A carriage, 26 mm long, slides along a steel bar 12 mm wide and 10 mm high, and a movable stop at each end must keep it from running on when it is set free by hand. The stop is held by a bought spring plunger with an M8 x 1 body, whose 5 mm pin drops into a hole in the bar's 12 mm wide top, 121 mm from the middle; the carriage's own centre must still reach 100 mm, and a fixed block begins at 129 mm. Beside the bar, on one of its 10 mm high sides, the carriage's bearing passes 12 mm from the bar's axis; a leg may push with about 170 N, the stop must not rattle, and 400 a year are needed.

The neighbours leave little room. Between the carriage at 113 mm and the block at 129 there are 8 mm on each side of the pin, so the collar is 14 mm long and clears both by 1 mm. The bearing passes 12 mm from the axis, so the radius is 11.

Round outside means bar stock on the lathe. The window for the bar is 12.2 x 10.2 mm, broached through a bored hole, and leaves 3 mm of wall at its corners. With 0.1 mm of play on each side the collar slides freely; an M4 screw in the side away from the bearing, where its head has room, is then turned in until the collar just drags on the bar, and is secured with threadlocker. It takes up the play across the bar, and its friction keeps the collar from rattling in the 0.2 mm left up and down.

The plunger's M8 x 1 thread has 5.9 mm of wall, nearly six turns. In steel that holds through years of pulling the knob. Free-cutting steel suits a piece that is all turning, broaching and tapping, and 170 N is no load for it. It is blackened, since a thicker coat would eat the play.

CAD program (build123d, mm):

```python
"""Stop collar. The origin lies on the bar's axis, under the pin: z runs along the bar, y points up through its 12 mm wide top, and x away from the carriage's bearing."""

from collections import namedtuple
from build123d import *

X, Y, Z = Vector(1, 0, 0), Vector(0, 1, 0), Vector(0, 0, 1)
UP = (Align.CENTER, Align.CENTER, Align.MIN)
PITCH = {3: 0.5, 4: 0.7, 5: 0.8, 6: 1, 8: 1.25}
LEAD, PLAY = 0.3, 0.1
BAR_W = 12
BAR_H = 10
STOP_D, STOP_L = 22, 14  # collars: a plunger holds each, a side screw sets its play
Bore = namedtuple("Bore", "at way d depth kind blind mouth pitch")


def tapped(at, way, d, depth, blind=False, pitch=0):
    return Bore(Vector(at), way, d, depth, "tap", blind, d + LEAD, pitch or PITCH[d])


def pilot(hole):
    """Diameter and full depth of the drill that opens a hole."""
    d = hole.d - {"drill": 0, "ream": 0.2, "tap": hole.pitch}[hole.kind]
    return round(d + 0.001, 1), hole.depth + hole.blind * 3 * hole.pitch


def on(at, way=Z):
    """A place whose z axis points the given way."""
    return Location(Plane(at, z_dir=way))


def cut_holes(holes):
    for hole in holes:
        d, depth = pilot(hole)
        with Locations(on(hole.at, hole.way)):
            Cylinder(hole.d / 2, hole.depth, align=UP, mode=Mode.SUBTRACT)
            if hole.mouth:
                Cone(hole.mouth / 2, d / 4, hole.mouth / 2 - d / 4, align=UP, mode=Mode.SUBTRACT)
            if hole.blind:
                Cylinder(d / 2, depth, align=UP, mode=Mode.SUBTRACT)
                with Locations((0, 0, depth)):
                    Cone(d / 2, 0, 0.3 * d, align=UP, mode=Mode.SUBTRACT)


def outline(points, radius=0):
    """A polygon, with its corners rounded."""
    with BuildSketch() as sketch:
        with BuildLine():
            Polyline(points, close=True)
        make_face()
        if radius:
            fillet(sketch.vertices(), radius)
    return sketch.sketch


def half_section(points):
    """The (radius, z) outline of a turned piece."""
    return Plane.XZ * outline(points)


def ring_section(bore, d, z0, z1, edge=LEAD):
    return half_section([(bore / 2, z0), (d / 2 - edge, z0), (d / 2, z0 + edge), (d / 2, z1 - edge), (d / 2 - edge, z1), (bore / 2, z1)])


STOP_WINDOW = (BAR_W + 2 * PLAY, BAR_H + 2 * PLAY)
STOP_HOLES = [tapped((0, STOP_D / 2, 0), -Y, 8, (STOP_D - STOP_WINDOW[1]) / 2, pitch=1), tapped((STOP_D / 2, 0, 0), -X, 4, (STOP_D - STOP_WINDOW[0]) / 2)]

with BuildPart() as collar:
    revolve(ring_section(0, STOP_D, -STOP_L / 2, STOP_L / 2, 0.5), Axis.Z)
    Box(*STOP_WINDOW, STOP_L, mode=Mode.SUBTRACT)
    cut_holes(STOP_HOLES)

result = collar.part
```
